- Keeps dust and splashed water off an encoder and a small switch on top of a motor brake, and leads a hand crank to the shaft.
- Datum: the brake's top face, 76 mm across, and the motor's axis.
- Three M3 threads on a 66 mm circle, at 0°, 120° and 240°. A foam ring, 54 x 60 x 1.5, lies on the face.
- Between the threads, at 60°, 180° and 300°, the face has three screw recesses, 8 mm across on a 65 mm circle. They reach in to 28.5 mm from the axis, under the foam's outer half.
- Under the cap: parts up to 26.8 mm from the axis in the lowest 5 mm, and up to 25.5 mm from there to 64 mm high.
- Crank: socket 16 mm across, coming down the axis to a hexagon that ends 42.7 mm up.
- A sheet lid with a 28 mm hole lies 115.9 mm up. A rubber plug must close the way in.
- A 5.5 mm cable with a moulded grommet leaves at 210°, 6 mm up. It is connected before the cap goes on.
- 4,000 a year.

Housing and crank guide are one moulding in PC-ABS V0. At this volume that beats a turned tube joined to a pressed pot, and it insulates.

The dome is 68 mm high with 2 mm walls, so its roof clears the 64 mm contents. With 1° of draft it is still 25.8 mm in radius inside near the top, just outside the tallest parts.

From the roof a tube runs up to 115 mm, ending 0.9 mm under the lid. Its bore widens from 17 to 18 mm, so it guides the 16 mm socket onto a hexagon that nobody can see, and its mouth takes the plug.

The Ø72 foot has a rebate 1 mm deep, which squeezes the 1.5 mm foam by 0.5 mm when the screws pull the foot down hard. At the brake's screw recesses only the inner 1.5 mm of the foam's 3 mm width bears, but the ring stays closed: the rebate's rim holds it in place to 0.2 mm. The cable's notch is open at the bottom, so the cap slips over the grommet of a cable already connected.

The model, in FreeCAD:

```python
"""Encoder cap."""

import math

import FreeCAD as App
import Part
from FreeCAD import Vector

CLEARANCE = {3: 3.4, 4: 4.5, 5: 5.5, 6: 6.6}
LEAD_IN = 0.5
CAP_R, CAP_H, CAP_WALL, CAP_FLANGE_D, CAP_PCD = 29, 68, 2, 72, 66
CAP_FLANGE_T, CAP_SEAL, CAP_REBATE = 3, (54, 60, 1.5), 1
CRANK_D, TUBE_BORE, TUBE_D, TUBE_TOP = 16, 18, 21, 115  # the cap's tube leads the hand crank down from the shroud's lid
GROMMET_ANGLE = 210
GROMMET_Z = 6
GROMMET_IN = 25
DEEP_DRAFT = 1


def polar(r, angle):
    return r * math.cos(math.radians(angle)), r * math.sin(math.radians(angle))


def circle_of(pcd, count, first=0):
    return [polar(pcd / 2, first + 360 * k / count) for k in range(count)]


def turned(profile):
    """Revolves a profile of (radius, height) about the z axis, on which it closes."""
    points = [(0, profile[0][1]), *profile, (0, profile[-1][1])]
    wire = Part.makePolygon([Vector(r, 0, z) for r, z in points + points[:1]])
    return Part.Face(wire).revolve(Vector(0, 0, 0), Vector(0, 0, 1), 360)


CAP_HOLES = circle_of(CAP_PCD, 3)


def cap_notch():
    """The notch in the cap's rim that slips over the cable's grommet."""
    r = 4.5
    points = [Vector(GROMMET_IN, y, z) for y, z in ((-r, GROMMET_Z + 0.5), (-r - 0.5, 0), (r + 0.5, 0), (r, GROMMET_Z + 0.5))]
    arc = Part.Arc(points[-1], Vector(GROMMET_IN, 0, GROMMET_Z + r), points[0]).toShape()
    face = Part.Face(Part.Wire(Part.makePolygon(points).Edges + [arc]))
    bar = face.extrude(Vector(CAP_FLANGE_D - GROMMET_IN, 0, 0))
    return bar.rotated(Vector(0, 0, 0), Vector(0, 0, 1), GROMMET_ANGLE)


def cap_shell():
    r, roof = CAP_R - CAP_H * math.tan(math.radians(DEEP_DRAFT)), CAP_H - CAP_WALL
    cap = turned([(CAP_FLANGE_D / 2, 0), (CAP_FLANGE_D / 2 - 0.1, CAP_FLANGE_T), (CAP_R, CAP_FLANGE_T), (r, CAP_H)])
    cap = cap.makeFillet(3, [e for e in cap.Edges if e.CenterOfMass.z > CAP_H - 0.01 and isinstance(e.Curve, Part.Circle)])
    cap = cap.fuse(turned([(TUBE_D / 2 + 0.5, CAP_H), (TUBE_D / 2, TUBE_TOP)])).removeSplitter()
    cap = cap.cut(turned([(CAP_R - CAP_WALL, 0), (r - CAP_WALL, roof - 1), (r - CAP_WALL - 1, roof), (CRANK_D / 2 + 0.5, roof), (TUBE_BORE / 2, TUBE_TOP - LEAD_IN), (TUBE_BORE / 2 + LEAD_IN, TUBE_TOP)]))
    rebate_r = (CAP_SEAL[1] + 0.4) / 2
    return cap.cut(Part.makeCone(rebate_r, rebate_r - CAP_REBATE * math.tan(math.radians(3)), CAP_REBATE))


def make_encoder_cap():
    cap = cap_shell()
    for x, y in CAP_HOLES:
        cap = cap.cut(Part.makeCylinder(CLEARANCE[3] / 2, CAP_FLANGE_T, Vector(x, y, 0)))
    return cap.cut(cap_notch()).removeSplitter()


result = make_encoder_cap()
Part.show(result)
```
